This is the long edge of a washable mesh panel that catches the first oil droplets in a mist collector. The finished panel is 692 x 640 x 25 mm, and this piece runs along a 692 mm edge.

Take the panel's outer edge and underside as datums. The filling is a 19 mm knitted mesh pad between two 1 mm perforated sheets, 21 mm in all. Its edges end 2.15 mm inside the panel's outline. At each corner the piece meets an end member at 45°. The panel slides on a shelf that reaches 18 mm under this edge.

Wet, the panel weighs about 80 N, and one person pulls it out with one hand. It is washed often in alkaline cleaner and lives in coolant. We use 800 a year.

The piece must grip a 21 mm sandwich and slide on a shelf, so a channel suits it. It is 25 mm high and 20 mm deep with 2 mm walls, which leaves exactly 21 mm inside for the filling.

The 20 mm lips reach past the 18 mm shelf. A centred panel therefore slides on smooth metal, with the perforated sheet 2 mm clear of the shelf.

Aluminium 6063-T6 keeps the panel light for one hand: the section is about 122 mm², or 0.22 kg a side. It does not rust where the mesh rubs it, though the cleaner must be a grade that is safe on aluminium.

The channel is sawn from stock length with a 45° mitre at each end, 692 mm over the long edge. The mitres close the corners, so the filling is held all round once they are welded.

CAD program (CadQuery, mm):

```python
"""Mesh side."""

import cadquery as cq

MESH_L = 692
MESH_H = 25
MESH_LIP = 20
MESH_FRAME_T = 2
length = MESH_L

channel = (
    cq.Workplane("XY")
    .polyline([
        (0, -length / 2),
        (MESH_LIP, -length / 2 + MESH_LIP),
        (MESH_LIP, length / 2 - MESH_LIP),
        (0, length / 2),
    ])
    .close()
    .extrude(MESH_H)
    .cut(
        cq.Workplane("XY", origin=(MESH_FRAME_T, 0, MESH_H / 2))
        .box(MESH_LIP, length, MESH_H - 2 * MESH_FRAME_T, centered=(False, True, True))
    )
)

result = channel
```
